- Stiffens a welded aluminium top frame under its 15 mm plate, across one corner.
- Datum: the frame's centre, with x toward the corner. The plate has a web from x = 230 to 290, with openings on both sides of it.
- The ends meet the inner faces of two beams, 70 mm deep. These faces lie 400 mm from the centre, and their normals point 60 degrees to either side of x.
- Load: on the most loaded of the three, payload screws sit in the web above, 160 mm either side of the middle. Each presses with 2.2 kN when 500 kg is heaved at 25 m/s².
- 18 a year.

A closed tube is stiff in bending and in twist for its weight, and this one needs only two saw cuts. I use 40 x 70 x 4 box tube in 6061-T6. At 70 mm it is as deep as the beams that it meets. At 40 mm wide it leaves 10 mm of web on each side for the welds.

It runs from x = 240 to 280. Both ends are mitred by 30 degrees to lie flat on the beams, so the side nearer the centre is about 647 mm long and the other 600.

With the screws 152 mm from the supports, bending is 2.2 kN x 152 mm = 334 N m. Over a section modulus of 14,500 mm³ that is 23 MPa, low enough for welded aluminium.

Welding closes the tube, so two 8 mm holes in its longer side let the hot air out.

The model, in build123d:

```python
"""Brace. The origin is the middle of the tube, 260 mm from the frame's centre; x points to that centre, away from the corner."""

from math import cos, radians, sin, sqrt, tan
from build123d import *

UP = Vector(0, 0, 1)
X = Vector(1, 0, 0)


def ring(d, count, start=0, x0=0):
    """Places evenly spaced on a pitch circle."""
    return [(x0 + d / 2 * cos(radians(start + 360 * k / count)), d / 2 * sin(radians(start + 360 * k / count))) for k in range(count)]


BEAM_W = 40
BEAM_H = 70
BEAM_T = 4
BEAM_R = 440
BRACE_R = 280
BEAM_VENT = 8
HIGH = (Align.CENTER, Align.CENTER, Align.MAX)


def side(way, distance, z=0):
    """The upright face that looks toward way; its own y is the piece's z."""
    return Plane(way * distance + UP * z, x_dir=UP.cross(way), z_dir=way)


def spots(plane, places, under=False):
    """Places on a face, with z out of it; under: on a face that looks the other way."""
    return [plane.location * Pos(x, y) * Rot(180 * under, 0, 0) for x, y in places]


def holes(where, d, depth, lead=0):
    with Locations(*where):
        Cylinder(d / 2, depth, align=HIGH, mode=Mode.SUBTRACT)
        if lead:
            Cone(d / 2, d / 2 + lead, lead, align=HIGH, mode=Mode.SUBTRACT)


def outline(points, plane=Plane.XY, radius=0):
    if sum(a[0] * b[1] - a[1] * b[0] for a, b in zip(points, [*points[1:], points[0]])) < 0:
        points = points[::-1]
    with BuildSketch(plane) as sketch:
        Polygon(*points, align=None)
        if radius:
            fillet(sketch.vertices(), radius)
    return sketch.sketch


def frame_half(r, side_r):
    """Half the width, at r toward a corner, between two sides that lie side_r from the centre."""
    return (2 * side_r - r) / sqrt(3)


BRACE = frame_half(BRACE_R - BEAM_W / 2, BEAM_R - BEAM_W)
half = BRACE

mitre = BEAM_W / 2 * tan(radians(30))
with BuildPart() as part:
    extrude(outline([(BEAM_W / 2, -half - mitre), (BEAM_W / 2, half + mitre), (-BEAM_W / 2, half - mitre), (-BEAM_W / 2, mitre - half)]), BEAM_H / 2, both=True)
    Box(BEAM_W - 2 * BEAM_T, 4 * half, BEAM_H - 2 * BEAM_T, mode=Mode.SUBTRACT)
    holes(spots(side(X, BEAM_W / 2), ring(1.4 * half, 2)), BEAM_VENT, BEAM_T)  # vents for welding

result = part.part
```
